- Two a year, one for each finger of a worn claw.
- Each finger has two parallel sides made of lapped plates. This part joins the sides at the outer knee and holds them apart.
- The inner plates' facing surfaces are 28.1 mm apart. The plates are 38.1 mm wide, and two lapped plates make 5 mm a side.
- Datum: the finger's centreline at the lap. On each side, 3.6 mm holes lie 13.47 mm above and below it, on one line across the finger. 6-32 screws pass through and reach 7.7 mm inside.
- A 62 N load at the fingertip, 118 mm farther on, puts up to about 150 N of shear on each screw.
- The finger swings, so mass counts. Indoor use.

Two loose spacers would hold the distance but do little against the two sides racking. A single web ties all four screws together. It is milled from 6061 bar, 34 mm tall, so it stays inside the 38.1 mm plates, and 28.1 mm long to fit between them.

The web is 6.35 mm thick, which leaves 1.4 mm of metal on each side of a 6-32 thread. Threads are 9.5 mm deep for screws that reach 7.7 mm. With their run-out, opposite holes still end 5.7 mm apart.

Only the two edges need that thickness. They stay as posts 7 mm wide; between them the web is milled down to a 2 mm skin with a 12.7 mm hole. That saves about 7 g, and the skin still braces the posts against each other.

CAD program (OpenSCAD, mm):

```openscad
// Tip standoff. X runs up, Y across the finger, Z along it toward the tip.
// The origin is on the centreline, on the skin's flat face, 3.175 mm behind
// the line of the screws.

$fn = 96;
eps = 0.01;

PITCH = 19.05;
WIDTH = 38.1;
SHEET = 2.5;
BIG = 12.7;
WIDE_SQ = PITCH * sqrt(0.5);  // from the centreline to each screw
NO6 = 3.5;
NO6_DRILL = 2.7;
TAP_DEPTH = 9.5;
RUN_OUT = 1.7;
ROOT_GAP = WIDTH;
TIP_GAP = ROOT_GAP - 4 * SHEET;
WEB_T = 6.35;
WEB_HALF = 17;
WEB_POST = 7;
WEB_SKIN = 2;

// Blind tapped hole, down from the origin.
module tapped(depth = TAP_DEPTH, d = NO6, drill = NO6_DRILL, run_out = RUN_OUT) {
    translate([0, 0, -depth])
        cylinder(d = d, h = depth + eps);
    translate([0, 0, -depth - run_out])
        cylinder(d = drill, h = depth + run_out + eps);
}

length = TIP_GAP;

module web() {
    difference() {
        translate([-WEB_HALF, -length / 2, 0])
            cube([2 * WEB_HALF, length, WEB_T]);
        translate([-(WEB_HALF - WEB_POST), -length / 2 - eps, WEB_SKIN])
            cube([2 * (WEB_HALF - WEB_POST), length + 2 * eps, WEB_T]);
        translate([0, 0, -eps])
            cylinder(d = BIG, h = WEB_T + 2 * eps);
        for (x = [WIDE_SQ, -WIDE_SQ], s = [1, -1])
            translate([x, s * length / 2, WEB_T / 2])
                rotate([-90 * s, 0, 0])
                    tapped();
    }
}

web();
```
